Fifty-two loose pins form the inner teeth of a precision gear. Each must roll in its groove while two lobed discs, side by side and half a turn apart, pass over it.
- Groove: 6.000 mm diameter, a little more than half round, in ductile iron.
- Ends: two bearing faces 24 mm apart, which keep the pin in place.
- Load: up to 1.5 kN in an emergency stop, from either of the two hardened discs, each 11.8 mm thick.
- Play in the groove goes straight into the gear's backlash, so it must stay within a few thousandths of a millimetre.
- Grinding holds ±0.003 mm; pins can be measured and sorted.
- Runs in grease.
- 52,000 a year.

At 52,000 a year the blank is worth heading: the header cuts it off and forms both chamfers. The steel is 100Cr6, hardened through and ground centreless.

The pin's end stands 0.1 mm inside the disc's outer face and has a 0.3 mm chamfer, so 11.4 mm of the disc bears on it. Taken as a pin on a flat, the stop gives 1,500 / 11.4 = 132 N/mm and a contact stress of about 1,260 MPa, which calls for a fully hard bearing steel.

The diameter is 5.996 mm. The 0.004 mm of play lets the pin roll and costs little backlash. Grinding alone spreads wider than that, so the pins are sorted in steps of 0.001 mm and one gear takes one grade.

At 23.6 mm long, the pin has 0.4 mm of end play between the bearing faces. The 0.3 mm chamfers lead it into the groove from either end.

The part in CadQuery (millimetres):

```python
"""Ring pin."""

import cadquery as cq

PIN_D = 6
PIN_PLAY = 0.004  # off a pin's diameter, so that it rolls in its groove; pins are sorted in steps of 0.001, and a case with its discs takes one grade
PIN_R = (PIN_D - PIN_PLAY) / 2
BREAK = 0.3
NEEDLE_CAGE = (20, 26, 12)  # bore, outside and width of the needle bearings in the discs, DIN 5405 K20x26x12; two widths set the bearing faces 24 apart
RING_W = 2 * NEEDLE_CAGE[2]
PIN_L = RING_W - 0.4  # between the faces of the main bearings

result = (
    cq.Workplane("XY")
    .circle(PIN_R)
    .extrude(PIN_L)
    .faces("<Z or >Z")
    .edges()
    .chamfer(BREAK)
)
```
